The latch that holds a breaker closed turns on a fixed axle between two frame plates, and has to stay in line with its roller. This part keeps it from drifting to the left.

Datum: the axle's left end.

- Axle: 14 mm in diameter and plain. It is bent by more than 3 kN from the latch, so it must not be notched.
- At the datum, a shim ring of 16 mm outside diameter lies between axle and frame plate.
- The latch's hub is 24 mm in diameter, and its left face stands at 82 mm.
- The latch must turn freely, with at most 0.5 mm of side play on this side.
- Side force: a few newtons, from a spring that pulls beside the latch.
- The part is slid on before the axle goes into the frame.
- 800 a year.

A clip would need a groove in the axle, just where it is bent. A loose tube over the axle locates the latch without touching its strength.

The tube is 81.8 mm long, so 0.2 mm of play remains at the hub and the latch isn't clamped. The bore of 14.4 mm slides over the axle by hand. The outside diameter of 16 mm matches the shim ring, so the whole end of the tube bears on it. That leaves a wall of 0.8 mm, ample for a few newtons.

Only the length matters, so the part is mild steel tube, sawn, faced at both ends and zinc plated.

The part in FreeCAD (millimetres):

```python
"""Long latch spacer."""

import FreeCAD as App
import Part
from FreeCAD import Vector

PLATE = 4
PARTITIONS = (-179, -47, 47, 179)
BAY_SHIM = 1
END_FLOAT = 0.2
LATCH_X = -89
CROSS_SHAFT_D = 14


def ring(bore, outside, length):
    origin, axis = Vector(0, 0, 0), Vector(1, 0, 0)
    tube = Part.makeCylinder(outside / 2, length, origin, axis)
    return tube.cut(Part.makeCylinder(bore / 2, length, origin, axis))


LATCH_SPACERS = [(PARTITIONS[0] + PLATE / 2 + BAY_SHIM, LATCH_X - 5 - END_FLOAT), (LATCH_X + 5 + END_FLOAT, PARTITIONS[1] - PLATE / 2 - END_FLOAT)]


def latch_spacer(start, end):
    """Locates the latch with no groove in its axle"""
    return ring(CROSS_SHAFT_D + 0.4, CROSS_SHAFT_D + 2, end - start)


result = latch_spacer(*LATCH_SPACERS[0])
Part.show(result)
```
